Needed 250 times a year, this core carries the magnetic flux through the coil of a knee brake, enough for 0.86 T over 770 mm² of brake blades. From the middle of the brake, on its axis, two steel side plates stand with their inner faces at 11.1 on each side, each 5.8 thick with a 12 mm bore to be centred on; three M3 tie rods pass at a radius of 9.5, 120° apart, and clamp the plates together. The coil round the core takes 2.72 mm of radius and 22.04 of length with its wrapping, inside a spline whose bore has a radius of 15.6.

The more steel inside the coil, the lower its flux density. The coil leaves 15.6 − 2.72 = 12.88 mm, so the core has a radius of 12.75 and the wrapping keeps 0.13 of room.

Less the three rod holes, that is 487 mm² of steel. It carries 0.86 x 770/487 = 1.36 T, and somewhat more with leakage. Low-carbon free-cutting steel still conducts well there, and it turns cleanly from bar.

The body is 22.2 long, and its flat ends bear on the plates over the full face, so the tie rods close the magnetic joints as they clamp. A spigot of 11.96 on each end centres its plate and ends 0.2 short of the plate's outer face. The rod holes are 3.2 and lie outside the spigots.

The part in CadQuery (millimetres):

```python
"""Core."""

import cadquery as cq

CORE_R = 12.75
CORE_SPIGOT = 6
COIL_HALF = 11.1
PLATE_CORE = 5.8
PLATE_FACE = COIL_HALF + PLATE_CORE
RODS = 3
ROD_R = 9.5
ROD_HOLE = 3.2


r, end = CORE_SPIGOT - 0.02, PLATE_FACE - 0.2
half = [(CORE_R, COIL_HALF), (r, COIL_HALF), (r, end - 0.5), (r - 0.5, end), (0, end)]
core = (
    cq.Workplane("XZ")
    .polyline(half + [(r, -z) for r, z in reversed(half)])
    .close()
    .revolve(360, (0, 0, 0), (0, 1, 0))
    .copyWorkplane(cq.Workplane("XY", origin=(0, 0, COIL_HALF)))
    .polarArray(ROD_R, 0, 360, RODS)
    .hole(ROD_HOLE)
)

result = core
```
